This link of a floor-mounted robot joins shoulder and elbow, whose parallel axes are 1,050 mm apart, and lies beside both joints. Distances count from the robot's middle plane. Both gear outputs end at 110 mm: the shoulder's is 160 across with twelve M12 on a 120 circle, the elbow's 114 with nine M10 on 86. Each has an 8 mm dowel, at radius 60 and 43. The joint housings, 238 and 200 across, end at 100 mm. Crash buffers, 112 and 114 mm out, strike the link 146 mm from the shoulder axis with 45 kN, 12° off its centre line, and 138 mm from the elbow axis with 20 kN. A 22 mm cable bundle enters at the outer side of each joint, through covers with six M5 on 168 and 128 circles, and is clamped by hand near mid-length. Each gear's used grease leaves through the middle of its output, and the gauges that calibrate the joints need a 4 mm hole at each. Weight is critical; 400 are needed a year, to IP54.

Weight rules out iron, which is 2.6 times as heavy at equal walls, and 400 a year suits a sand casting in A356. The arm is a closed box with 9 mm walls, so the cables run inside it.

The shoulder buffer gives 45 kN × 0.146 m = 6,600 Nm. At the waist, 122 mm wide, the section modulus is roughly 120 cm³. Even the full moment there makes only 55 MPa.

Each gear output enters a shallow seat and is bolted through a 22 mm floor. The screws are driven through openings of 152 and 112 mm in the outer side, which the covers then close. Blocks cast onto the inner face meet the buffers. The shoulder's has flanks 12° either side of the centre line, so they are radial and strike squarely.

The core needs support along its length. Two 54 mm holes in the inner face give it, and so does a hand opening of 66 by 152 mm in the outer one. Under that opening a ledge carries the cable clips.

CAD program (CadQuery, mm):

```python
"""Upper arm. y counts from the robot's middle plane, and z along the arm from the shoulder's axis (axis 2) to the elbow's (axis 3)."""

import math
import cadquery as cq

UPPER_ARM = 1050  # axis 2 to axis 3
STOCK = 3  # on cast faces that are machined
DRAFT = 1.5
LEAD = 0.5  # lead-in chamfer
SLIP = 0.08  # on a milled bore over 100 across that takes a reducer's carrier
DOWEL_SLIP = 0.03  # on a reamed hole that slips over a pressed dowel far from its pilot or its twin
GLAND_WIDE = 3.2
FACE_GLAND_WIDE, FACE_GLAND_DEEP = 2.5, 1.55  # the groove for a 2 mm O-ring in a flat face: 22% squeeze
PITCH = {3: 0.5, 4: 0.7, 5: 0.8, 6: 1, 8: 1.25, 10: 1.5, 12: 1.75}
CLEAR = {3: 3.4, 4: 4.5, 5: 5.5, 6: 6.6, 8: 9, 10: 11, 12: 13.5}
HEAD = {3: (5.5, 2.5), 4: (7, 3), 5: (8.5, 4), 6: (10, 5), 8: (13, 6), 10: (16, 8), 12: (18, 10)}  # ISO 4762: across, key
TRUNK_D = 22
ZERO_D = 4
ZERO_DEEP = 7
HUB_FACE = 110
CRUSH_Y = 112
ARM_FACE, ARM_PARTING, ARM_WALL = 140, 150, 9
ARM_ROWS = [(0, 108, 216), (150, 95, 245), (300, 77, 262), (450, 65, 269), (600, 61, 266), (750, 62, 253), (900, 69, 229), (1050, 76, 194)]  # along, half width, far face
ARM_HOLES, ARM_HOLE_D = (325, 585), 54
HUBS = ((0, 112, 224, 152), (UPPER_ARM, 80, 202, 112))  # along, radius, far face, opening
HUB_FLOOR = 132
STOP_FROM, STOP_TO, STOP_WIDE, STOP_TIP, STOP_SLOPE = 123, 162, 46, 97, 21
STOP_SPAN = 24  # degrees between the flanks of the shoulder's block, which are radial so that they meet the crush buffers squarely
HATCH_AT, HATCH_SIZE, HATCH_CORNER, HATCH_RIM, HATCH_FACE = 455, (66, 152), 20, 14, 270  # the hand opening in the far side
RIB_EDGE, RIB_WIDE = 34, 28  # inside the walls beside it
LEDGE_EDGE, LEDGE_Y, LEDGE_THICK, CLIP_PITCH = 10, 222, 14, 90  # under it, for two clips and the earth lug


def sin(degrees):
    return math.sin(math.radians(degrees))


def cos(degrees):
    return math.cos(math.radians(degrees))


def tan(degrees):
    return math.tan(math.radians(degrees))


def facing(way, x=0, y=0, z=0):
    """The plane through a point that looks along one of the axes; on upright ones the second coordinate is the height."""
    out, right = {"+X": ((1, 0, 0), (0, 1, 0)), "+Y": ((0, 1, 0), (-1, 0, 0)), "-Y": ((0, -1, 0), (1, 0, 0)),
                  "+Z": ((0, 0, 1), (1, 0, 0)), "-Z": ((0, 0, -1), (1, 0, 0))}[way]
    return cq.Plane((x, y, z), right, out)


def ring(count, across, start=0):
    return [(across / 2 * cos(start + 360 * k / count), across / 2 * sin(start + 360 * k / count)) for k in range(count)]


def oblong(u0, u1, v0, v1, r=0):
    return [(u0, v0, r), (u1, v0, r), (u1, v1, r), (u0, v1, r)]


CENTRE = [(0, 0)]


def outline(plane, corners):
    """A wire through corners (u, v), or (u, v, r) with a radius r."""
    wire = cq.Wire.makePolygon([cq.Vector(*c[:2]) for c in corners], close=True)
    for u, v, r in [c for c in corners if len(c) > 2 and c[2]]:
        corner = min(wire.Vertices(), key=lambda p: (p.Center() - cq.Vector(u, v)).Length)
        wire = wire.fillet2D(r, [corner])
    return cq.Workplane(plane).newObject([wire.moved(cq.Location(plane))]).toPending()


def turn(profile, on):
    """Revolves corners (diameter, z[, radius]) about the normal of `on`."""
    section = cq.Plane(on.origin, on.xDir, -on.yDir)
    return outline(section, [(d / 2, *rest) for d, *rest in profile]).revolve(360, (0, 0, 0), (0, 1, 0))


def loft(sections):
    return cq.Workplane(obj=cq.Solid.makeLoft([section.val() for section in sections]))


def pulled(corners, y0, y1, edge=0, draft=DRAFT):
    """A cast body with the outline (x, z) at y0 that narrows toward y1, where its edge is rounded."""
    side = facing("+Y" if y1 > y0 else "-Y", y=y0)
    body = outline(side, [(x * side.xDir.x, *rest) for x, *rest in corners]).extrude(abs(y1 - y0), taper=draft)
    if edge:
        body = body.faces(">Y" if y1 > y0 else "<Y").edges().fillet(edge)
    return body


def holes(on, at, d, depth):
    """Plain holes into the face `on`: drilled, reamed or tapped through."""
    return cq.Workplane(on).workplane(offset=1).pushPoints(at).circle(d / 2).extrude(-depth - 1)


def taps(on, at, d, depth):
    """Blind tapped holes into the face `on`."""
    drill = round(d - PITCH[d] + 0.001, 1)
    drilled = depth + 3 * PITCH[d]
    tool = turn([(0, 1), (d, 1), (d, -depth), (drill, -depth), (drill, -drilled), (0, -drilled - drill / 2 / tan(59))], facing("+Z")).val()
    return cq.Workplane(on).pushPoints(at).eachpoint(lambda place: tool.moved(place), True)


def seat(on, steps, above=2 * STOCK + 1):
    """Bores in line, widest first: (diameter, depth) or, where something fits, (diameter, depth, lead-in). Depth 0 only faces."""
    profile, level = [(0, above)], above
    for d, depth, *lead in steps:
        if lead and level == above:
            profile += [(d + 2 * lead[0], level), (d + 2 * lead[0], 0), (d, -lead[0])]
        else:
            profile += [(d + 2 * lead[0], level), (d, level - lead[0])] if lead else [(d, level)]
        profile, level = profile + [(d, -depth)], -depth
    return turn(profile + [(0, level)], on)


def flat(on, bounds, above=2 * STOCK + 1, corner=0):
    """A face milled down to `on` within u0, u1, v0, v1."""
    return outline(on, oblong(*bounds, corner)).extrude(above)


def gland(on, o_ring):
    """The groove for an O-ring of this bore, in the face `on`."""
    d = o_ring + GLAND_WIDE / 2
    return turn(oblong(d - FACE_GLAND_WIDE, d + FACE_GLAND_WIDE, -FACE_GLAND_DEEP, 1), on)


def bore_for(spigot):
    return spigot + SLIP if spigot > 100 else spigot


CLIP_WALL = 2.5
CLIP_ASIDE = (TRUNK_D - 1) / 2 + CLIP_WALL + HEAD[6][0] / 2 + 1.5  # from a clip's loop to its screw

# reducers: the output's diameter, the circle and thread of its taps, and its dowel
REDUCER_2 = (160, ring(12, 120, 15), 12, [(0, 60)])
REDUCER_3 = (114, ring(9, 86, 90), 10, [(0, -43)])
CARRIER_RINGS = {2: 95, 3: 60}  # O-rings between each carrier's bore and its bolts
DOWEL_D = 8
DOWEL_LONG = 20


def arm_section(along, half, far, wall=0):
    lean = tan(2)
    side = [(half - wall - lean * (ARM_PARTING - ARM_FACE), ARM_FACE + wall, 6), (half - wall, ARM_PARTING + wall), (half - wall - lean * (far - ARM_PARTING), far - wall, 30 - wall)]
    return outline(facing("+Z", z=along), side + [(-u, *rest) for u, *rest in side[::-1]])


def hub_cuts(along, radius, far, opening, reducer, o_ring, dowel_slip=0):
    output, circle, thread, dowel = reducer
    near, cup, floor = facing("-Y", 0, HUB_FACE, along), facing("+Y", 0, far, along), facing("+Y", 0, HUB_FLOOR, along)
    return [
        seat(facing("-Y", 0, HUB_FACE - 6, along), [(2 * radius + 8, 0), (bore_for(output), 6, LEAD), (54, 10)]),
        seat(cup, [(opening + 34, 0)], 30),  # cover seat
        seat(floor, [(opening - 4, 0)]),
        gland(near, o_ring),
        holes(near, dowel, DOWEL_D + dowel_slip, DOWEL_LONG / 2 + 1),
        holes(near, circle, CLEAR[thread], HUB_FLOOR - HUB_FACE + 1),  # bolts
        taps(cup, ring(6, opening + 16), 5, 11.5),  # cover taps
        holes(floor, [(20, 0)], 10, HUB_FLOOR - HUB_FACE - 3),  # grease outlet
    ]


SHOULDER_HUB, ELBOW_HUB = hub_cuts(*HUBS[0], REDUCER_2, CARRIER_RINGS[2], DOWEL_SLIP), hub_cuts(*HUBS[1], REDUCER_3, CARRIER_RINGS[3])
CORE_HOLES = [seat(facing("-Y", 0, ARM_FACE, along), [(ARM_HOLE_D, ARM_WALL + 2, LEAD)], 3) for along in ARM_HOLES]
HATCH_ON, LEDGE_ON = facing("+Y", 0, HATCH_FACE, HATCH_AT), facing("+Y", 0, LEDGE_Y, HATCH_AT)
HATCH_SCREWS = [(side * (HATCH_SIZE[0] + HATCH_RIM) / 2, v) for side in (-1, 1) for v in (-56, 0, 56)] + [(0, side * (HATCH_SIZE[1] + HATCH_RIM) / 2) for side in (-1, 1)]
HATCH = [
    flat(HATCH_ON, (-52, 52, -96, 96)),
    flat(LEDGE_ON, (-30, -4, -63, 63), corner=9),
    taps(HATCH_ON, HATCH_SCREWS, 5, 9),  # cover taps
    holes(LEDGE_ON, [(-CLIP_ASIDE, side * CLIP_PITCH / 2) for side in (-1, 1)], 6, LEDGE_THICK + 0.5),  # clips
    holes(LEDGE_ON, [(-CLIP_ASIDE - 1, 20)], 5, LEDGE_THICK + 0.5),  # earth
]
ARM_DRAIN = holes(facing("-Z", 0, ARM_PARTING, -HUBS[0][1]), CENTRE, 10, 13)  # at the lowest point of the arm's hollow
ARM_ZEROS = [holes(on, CENTRE, ZERO_D, ZERO_DEEP) for on in (facing("+Z", 0, 118, STOP_TO + 1), facing("+X", HUBS[1][1] - 1, 120, UPPER_ARM))]


def hatch_outline(grow=0):
    half, long = (size / 2 + grow for size in HATCH_SIZE)
    return oblong(-half, half, HATCH_AT - long, HATCH_AT + long, HATCH_CORNER + grow)


def arm_skin():
    root = STOP_WIDE / 2 + (ARM_FACE + 2 - STOP_TIP) * tan(STOP_SLOPE)
    # the shoulder hub runs out into the inner face
    flare = turn([(0, HUB_FACE + 4), (220, HUB_FACE + 4), (256, ARM_FACE - 8, 60), (350, ARM_FACE + 1), (0, ARM_FACE + 1)], facing("+Y"))
    flare = flare.intersect(pulled([(-102, 0), (102, 0), (84, 180), (-84, 180)], ARM_FACE + 2, HUB_FACE, draft=6))

    skin = loft([arm_section(*row) for row in ARM_ROWS])
    for along, radius, far, _ in HUBS:
        d = 2 * radius
        skin = skin.union(turn([(0, HUB_FACE - 6 - STOCK), (d - 3, HUB_FACE - 6 - STOCK), (d, ARM_PARTING), (d - 4, far + STOCK, radius / 6), (0, far + STOCK)], facing("+Y", z=along)))
    skin = skin.union(flare)

    # stop blocks
    inner, outer = STOP_FROM - 1, STOP_TO + 2
    flank = [(along * tan(STOP_SPAN / 2) + (ARM_FACE + 2 - CRUSH_Y) * tan(DRAFT), along, 4) for along in (inner, outer)]
    skin = skin.union(pulled([*flank, *[(-u, v, r) for u, v, r in flank[::-1]]], ARM_FACE + 2, STOP_TIP, 2))
    z0, z1 = UPPER_ARM - STOP_TO, UPPER_ARM - STOP_FROM
    skin = skin.union(loft([outline(facing("-Y", y=y), oblong(-half, half, z0 - grow, z1 + grow, 4)) for y, half, grow in ((ARM_FACE + 2, root, 2), (STOP_TIP, STOP_WIDE / 2, 0))]))

    return skin.union(pulled(hatch_outline(HATCH_RIM + 1), HATCH_FACE - 22, HATCH_FACE + STOCK))


def arm_room():
    room = loft([arm_section(*row, ARM_WALL) for row in ARM_ROWS])
    for along, radius, far, opening in HUBS:
        d = 2 * radius - 24
        room = room.cut(cq.Workplane(facing("+Y", 0, far - 16, along)).circle(radius).extrude(40))
        room = room.union(turn([(0, HUB_FLOOR + STOCK), (d, HUB_FLOOR + STOCK, 5), (d, far - 16, 8), (opening, far - 16), (opening, far + STOCK),
                                (opening - 3, far + 40), (0, far + 40)], facing("+Y", z=along)))
    for along in ARM_HOLES:
        room = room.union(turn([(0, -14), (ARM_HOLE_D - 5, -14), (ARM_HOLE_D - 5, 0), (ARM_HOLE_D - 8, 30), (0, 30)], facing("-Y", 0, ARM_FACE, along)))
    room = room.cut(pulled(hatch_outline(HATCH_RIM + 2), HATCH_FACE - 16, HATCH_FACE))  # rim of the hand opening
    room = room.union(pulled(hatch_outline(), HATCH_FACE - 18, HATCH_FACE + 28))
    room = room.cut(outline(facing("+Y", 0, LEDGE_Y + STOCK, HATCH_AT), oblong(-75, -LEDGE_EDGE, -57, 57, 5)).extrude(-LEDGE_THICK - STOCK))
    for side in (-1, 1):  # ribs that stiffen the walls beside the opening and feed its rim
        room = room.cut(outline(HATCH_ON, oblong(*sorted((side * RIB_EDGE, side * 80)), -RIB_WIDE / 2, RIB_WIDE / 2, 6)).extrude(ARM_FACE - HATCH_FACE))
    return room


arm = arm_skin().cut(arm_room())
for tool in [*SHOULDER_HUB, *ELBOW_HUB, *CORE_HOLES, *HATCH, ARM_DRAIN, *ARM_ZEROS]:
    arm = arm.cut(tool)

result = arm
```
